- Joins a linear guide, a drive belt and an overhanging plate carrier in a microplate dispenser.
- Datum: middle of the guide block's four threads, on the seat; x along travel, y forward, z up, in mm.
- Below: a seat 27 mm square. M3 threads at (±10, ±10) begin 1 mm under it and are 3.5 mm deep.
- Above: the carrier lies at z 14, with M4 screws at (0, ±7) and 3 mm dowels at (−7, −3) and (7, 3). Its tongue covers x −11.5 to 10, from y −14, and reaches forward.
- Belt: 6 × 1.4 mm, z −10 to −4, smooth back at y −19. A separate flat plate presses on its toothed side, held by M3 screws at x ±4.5, z 3.5.
- Loads: 40 N down at y 93, anywhere from x −11 to 94; belt pull 39 N.
- Neighbours: guide block to y −13.5; sensor from y 16, up to z 4; base plate at z −14.
- Occasional splashes. 300 a year.

Three interfaces meet here, and the carrier's dowels must stay true to the guide. I mill it from 6061-T6; two opposite set-ups and one for the belt face reach everything.

- **Body.** It is 29 mm wide and 14 mm high, the distance from seat to carrier. Its front at y 14 passes the sensor with 2 mm to spare.
- **Guide screws.** Their heads sink in 6 mm bores and leave 4 mm of metal beneath. An M3 × 8 then enters the block by 8 − 4 − 1 = 3 mm of its 3.5.
- **Carrier screws.** With 40 N at x 94, the carrier tips about its tongue's edge at x 10. The two M4 share 40 × 84 / 10 = 336 N, light for threads through 14 mm of aluminium.
- **Belt.** A nose 18 mm wide hangs 11 mm down behind the belt's back, 1 mm clear of the guide block. The clamping face stands only 1.2 mm beyond the nose, so the 1.4 mm belt is squeezed by 0.2 mm.

CAD program (CadQuery, mm):

```python
"""Carriage."""

import cadquery as cq

PITCH = {2: 0.4, 3: 0.5, 4: 0.7, 5: 0.8, 6.35: 0.907}
CORE = {2: 1.6, 3: 2.5, 4: 3.3, 5: 4.2, 6.35: 5.5}
CLEAR = {2: 2.4, 3: 3.4, 4: 4.5, 5: 5.5}
PIN_SEAT = 2.98  # press seat for pins of 3
BED_Z = 62
BED_Y = 152
BLOCK_H = 13
FLAG_T = 1
BLOCK_HOLES = [(u, v) for u in (-10, 10) for v in (-10, 10)]
STACK = BLOCK_H + FLAG_T
BELT_Y = 126
PULLEY_D = 11.2
BELT_T = 1.4
SLIDE_Z = BED_Z + STACK
CLAMP_SCREWS = (-4.5, 4.5)
TONGUE_SCREWS = (-7, 7)
TONGUE_PINS = [(-7, -3), (7, 3)]
NEST = cq.Vector(-81, 245, 96)
CARRIER_T = 6


def block(x0, x1, y0, y1, z0, z1, r):
    return (
        cq.Workplane("XY")
        .box(x1 - x0, y1 - y0, z1 - z0, centered=False)
        .edges("|Z")
        .fillet(r)
        .translate((x0, y0, z0))
    )


def tapped(body, face, origin, places, d, depth):
    """Blind threads, drilled two pitches deeper."""
    for diameter, deep in ((d, depth), (CORE[d], depth + 2 * PITCH[d])):
        body = body.faces(face).workplane(origin=origin).pushPoints(places).hole(diameter, deep)
    return body


CARRIAGE_H = NEST.z - CARRIER_T - SLIDE_Z
BELT_BACK = BELT_Y + PULLEY_D / 2 + BELT_T - BED_Y
CLAMP_FACE, CLAMP_SCREW_H = BELT_BACK - BELT_T + 0.2, 3.5

part = (
    block(-14.5, 14.5, CLAMP_FACE, 14, 0, CARRIAGE_H, 2)
    .union(block(-9, 9, BELT_BACK, -14.5, -11, 0, 1))
    .faces(">Z").workplane(origin=(0, 0, 0))
    .pushPoints(BLOCK_HOLES).cboreHole(CLEAR[3], 6, CARRIAGE_H - 4)
    .faces(">Z").workplane(origin=(0, 0, 0))
    .pushPoints([(0, v) for v in TONGUE_SCREWS]).hole(4)
    .faces(">Z").workplane(origin=(0, 0, 0))
    .pushPoints(TONGUE_PINS).hole(PIN_SEAT)
)
part = tapped(part, "<Y", (0, CLAMP_FACE, 0), [(u, CLAMP_SCREW_H) for u in CLAMP_SCREWS], 3, 7)

result = part
```
